Two switches tell a lift when to stop, and they need a holder. It goes on the flat outer face of an upright steel rib.

Heights are from the lower of two M5 threads in the rib:
- second thread at 24 mm, straight above
- rib's top edge at 36 mm
- switch centres at 72 and 132 mm, on the same vertical line

The switches are M12 cylinders, 50 mm long, and point horizontally through the holder. Each has a nut, 18 mm across flats, on both sides. With nuts each weighs about 50 g. A flag slides past their faces at a 2 mm gap. Because the lift's parts add up differently each time, each switch must be adjustable by 3 mm up and down. Expect knocks of 2 g. One per robot, 200 a year.

Everything lies in one plane, so a flat strip does the job: 5052 sheet, 3.04 mm thick, laser-cut and tumbled, with no bends to shift the switches.

The strip stands free above the rib, 96 mm to the upper switch. There 1 N, a 50 g switch at 2 g, moves a strip 30 mm wide by about 0.06 mm. That is little against the 2 mm gap.

Each switch sits in an upright slot, 12.5 mm wide, with 6 mm between its end centres. That gives the 3 mm of setting each way, and the two nuts clamp it at any height. The 30 mm width leaves 8.75 mm of metal on each side of the slot, enough for the nuts to bear on.

Two 5.5 mm holes take the M5 screws; two are needed so that the strip can't turn. It reaches 12 mm below the lower screw and 15 mm above the upper switch's centre, with corners rounded to 4 mm.

CAD program (CadQuery, mm):

```python
"""Limit bracket. y is the height above the floor; the rib's lower thread, the brief's datum, is at y = 64."""

import cadquery as cq

PANEL = 3.04
CLEAR = {3: 3.4, 4: 4.5, 5: 5.5, 6: 6.6, 8: 9, 10: 11}
BASE_Z = 26
STROKE, OVERRUN = 60, 1  # between the two switches; from each of them to its hard stop
BED_T = 18
BED_Z = BASE_Z + BED_T
COLUMN_L = 151
COLLAR_L = 24
COLLAR_Z = BED_Z + COLUMN_L
PLATFORM_Z = COLLAR_Z + COLLAR_L
SENSOR_D = 12
FLAG_L = 84
LIMIT_W = 30
LIMIT_SET = 6
LIMIT_SCREWS = (64, 88)
LIMIT_Z = [PLATFORM_Z - FLAG_L + OVERRUN + z for z in (0, STROKE)]  # where the flag's lower edge passes the switches

low, high = LIMIT_SCREWS[0] - 12, LIMIT_Z[1] + 15
bracket = (
    cq.Workplane("XY")
    .center(0, (low + high) / 2)
    .rect(LIMIT_W, high - low)
    .extrude(PANEL)
    .edges("|Z")
    .fillet(4)
)
screws = (
    cq.Workplane("XY")
    .pushPoints([(0, z) for z in LIMIT_SCREWS])
    .circle(CLEAR[5] / 2)
    .extrude(PANEL)
)
slots = (  # the switches are set in slots
    cq.Workplane("XY")
    .pushPoints([(0, z) for z in LIMIT_Z])
    .slot2D(LIMIT_SET + SENSOR_D + 0.5, SENSOR_D + 0.5, 90)
    .extrude(PANEL)
)

result = bracket.cut(screws).cut(slots)
```
